Red LED digits on a welding machine's control panel have to be read in bright workshop light, and kept from dust and spatter. This part covers one three-digit display.
- Panel: aluminium, 1.5 mm thick, with a window of 26 x 16.5 mm and 1 mm corners.
- The display is 22.5 x 14 mm. Its face lies 4.3 mm below the panel's outer face.
- Nothing may stand proud of the panel, as gloves wipe across it.
- It goes in from behind and must not be pushed through from the front.
- Under the panel, a steel rail begins 10.2 mm from the window's centre, on one long side.
- It must be sealed all round.
- Two for each machine, 800 a year.

A red filter darkens everything but the digits, so the pane is clear red polycarbonate, which also survives a knock or a spark better than acrylic. It is routed from 3 mm sheet, with the film left on until the machine is finished.

The pane is stepped. The upper 1.5 mm is as thick as the panel and fills the window flush, with 0.15 mm of play on each side. The lower 1.5 mm is a flange, 1.5 mm wider than the window all round. It is glued to the panel's back, which gives an unbroken seal.

The flange measures 29 x 19.5 mm, so its long edge lies 9.75 mm from the centre and clears the rail by 0.45 mm. Below the pane, 1.3 mm stays free above the display, so a push on the pane doesn't load the circuit board.

The part in FreeCAD (millimetres):

```python
"""Large pane."""

import FreeCAD as App
import Part
from FreeCAD import Vector

STEEL_T = 1.5
WINDOW_H = 16.5
WINDOW_W = (20, 26)
PANE_T, PANE_FLANGE, PANE_PLAY = 3, 1.5, 0.3


def slab(x0, x1, y0, y1, z0, z1, r):
    """A block between the given faces, its upright corners rounded by r."""
    block = Part.makeBox(x1 - x0, y1 - y0, z1 - z0, Vector(x0, y0, z0))
    upright = [e for e in block.Edges if abs(e.CenterOfMass.z - (z0 + z1) / 2) < 1e-6]
    return block.makeFillet(r, upright)


width = WINDOW_W[1]

slabs = []
for grow, z0, z1 in ((PANE_FLANGE, -PANE_T, -STEEL_T), (-PANE_PLAY / 2, -STEEL_T, 0)):
    slabs.append(slab(-width / 2 - grow, width / 2 + grow, -WINDOW_H / 2 - grow, WINDOW_H / 2 + grow, z0, z1, 1 + grow))

result = slabs[0].fuse(slabs[1]).removeSplitter()
Part.show(result)
```
